Where a servo's flat lead leaves the case, it needs protection from sharp bends, dust and tugs. Datum: the case's outer face x = 0, outward positive; the lead's middle z = 0.

- Lead: three cores side by side, 4.5 × 1.5 mm, soldered to a board inside.
- Opening: 2.9 mm high and split at z = 1.1: the case's two halves close on it from below and above. The lower notch is 6.0 mm wide at its floor and 6.27 mm at the split, through a 1.3 mm wall; the upper one is 6.2 mm wide, through a 0.7 mm wall.
- Board: 0.8 mm thick, top at z = -1.2, main edge at x = -2.75; a 5.4 mm wide tongue in the middle reaches x = -2.05. Two ribs support it from below, 3.4 mm either side of the middle. This part must hold that end down and stop it sliding outward, clear of the solder: the lead's three 0.9 mm holes lie at x = -4.65, one in the middle and one 2.2 mm to either side.
- Outside, at most 6 mm may stand out.
- -10 to 50 °C, sand and dust.
- 100,000 a year.

The split opening allows a part wider on both sides of the wall than in it, so the case itself can hold the boot. It is moulded in TPE, soft enough to squeeze and to bend with the lead.

The neck is 6.4 × 3.3 mm, over the opening by 0.2 mm at top and bottom and by 0.07 to 0.2 mm at either side, and closing the case compresses it. Inside it the passage narrows to 4.2 × 1.2 mm, so the same squeeze pinches the lead and takes tugs off the solder. A 6.8 mm wide flange outside and a 7.4 mm keeper inside stop the boot from moving through the wall; the neck between them is 0.2 mm shorter than the lower half's wall is thick, so there they also close against dust. Behind the upper half's thinner wall the keeper stands 0.4 mm clear, and the squeezed neck keeps the dust out.

Outside, a nose tapers over 4 mm to ease the bend, 5 mm in all with the flange.

Two lugs on the keeper stand either side of the board's tongue. They reach 0.95 mm over its main edge with 0.2 mm of squeeze, which presses it onto the ribs, and their heels stop it endwise.

CAD program (CadQuery, mm):

```python
"""Cable boot."""

import cadquery as cq

CASE_L = 40.5
EDGE_R = 0.4
BOTTOM_WALL = 1.3
BOARD_Z = 2.2
BOARD_T = 0.8
BOARD_L = 35
BOARD_TOP = BOARD_Z + BOARD_T
LEAD_Z = 4.2
FLANGE_T, FLANGE_W, FLANGE_H, FLANGE_CROWN = 1, 6.8, 3.6, 0.35
NOSE_L, NOSE_ROOT, NOSE_TIP = 4, (6.3, 3.1), (5.9, 2.5)
NECK_W, NECK_H, KEEPER_T, KEEPER_W, KEEPER_H = 6, 2.9, 0.8, 7.4, 4
BOOT_SQUEEZE = 0.2  # a side, between the case's two halves
NECK_L = BOTTOM_WALL - BOOT_SQUEEZE
BOOT_HOLE_W, BOOT_HOLE_H = 4.5, 1.5
BOOT_GRIP = 0.15  # a side: in the neck the passage pinches the lead
LUG_L, LUG_W, LUG_H, LUG_SQUEEZE = 1.8, 1, 2.6, 0.2  # they stop the board's free end and press it on its ribs


def crowned(width, height):
    """The boot's section: flat sides, top and bottom arched."""
    w, h = width / 2, height / 2
    return (
        cq.Sketch()
        .segment((w, -h), (w, h))
        .arc((w, h), (0, h + FLANGE_CROWN), (-w, h))
        .segment((-w, h), (-w, -h))
        .arc((-w, -h), (0, -h - FLANGE_CROWN), (w, -h))
        .assemble()
        .vertices()
        .fillet(EDGE_R)
        .reset()
    )


def rounded(width, height):
    return cq.Sketch().rect(width, height).vertices().fillet(EDGE_R).reset()


def boot_body():
    flange = cq.Workplane("YZ").placeSketch(crowned(FLANGE_W, FLANGE_H)).extrude(FLANGE_T)
    nose = (
        cq.Workplane("YZ", origin=(FLANGE_T, 0, 0))
        .placeSketch(crowned(*NOSE_ROOT), crowned(*NOSE_TIP).moved(cq.Location(cq.Vector(0, 0, NOSE_L))))
        .loft()
    )
    neck = (
        cq.Workplane("YZ")
        .placeSketch(rounded(NECK_W + 2 * BOOT_SQUEEZE, NECK_H + 2 * BOOT_SQUEEZE))
        .extrude(-NECK_L)
    )
    # keeper behind the wall
    keeper = (
        cq.Workplane("YZ", origin=(-NECK_L, 0, 0))
        .placeSketch(rounded(KEEPER_W, KEEPER_H))
        .extrude(-KEEPER_T)
    )
    body = flange.union(nose).union(neck).union(keeper)
    root, board_end = -NECK_L - KEEPER_T, (BOARD_L - CASE_L) / 2
    heel, finger = BOARD_Z + EDGE_R - LEAD_Z, BOARD_TOP - LUG_SQUEEZE - LEAD_Z
    lug = [(root, heel), (board_end, heel), (board_end, finger), (root - LUG_L, finger), (root - LUG_L, finger + LUG_H), (root, finger + LUG_H)]
    for side in (-1, 1):
        body = body.union(
            cq.Workplane("XZ", origin=(0, side * (KEEPER_W - LUG_W) / 2, 0))
            .polyline(lug)
            .close()
            .extrude(LUG_W / 2, both=True)
        )
    return body


def boot_hole(x, pinch=0):
    return cq.Workplane("YZ", origin=(x, 0, 0)).slot2D(BOOT_HOLE_W - 2 * pinch, BOOT_HOLE_H - 2 * pinch)


def boot_passage():
    """The lead's size through the nose, narrower in the neck, where the case squeezes it further."""
    neck = boot_hole(0, BOOT_GRIP).extrude(-NECK_L - KEEPER_T)
    funnel = (
        boot_hole(0, BOOT_GRIP)
        .workplane(offset=FLANGE_T)
        .slot2D(BOOT_HOLE_W, BOOT_HOLE_H)
        .loft()
    )
    nose = boot_hole(FLANGE_T).extrude(NOSE_L)
    return neck.union(funnel).union(nose)


result = boot_body().cut(boot_passage())
```
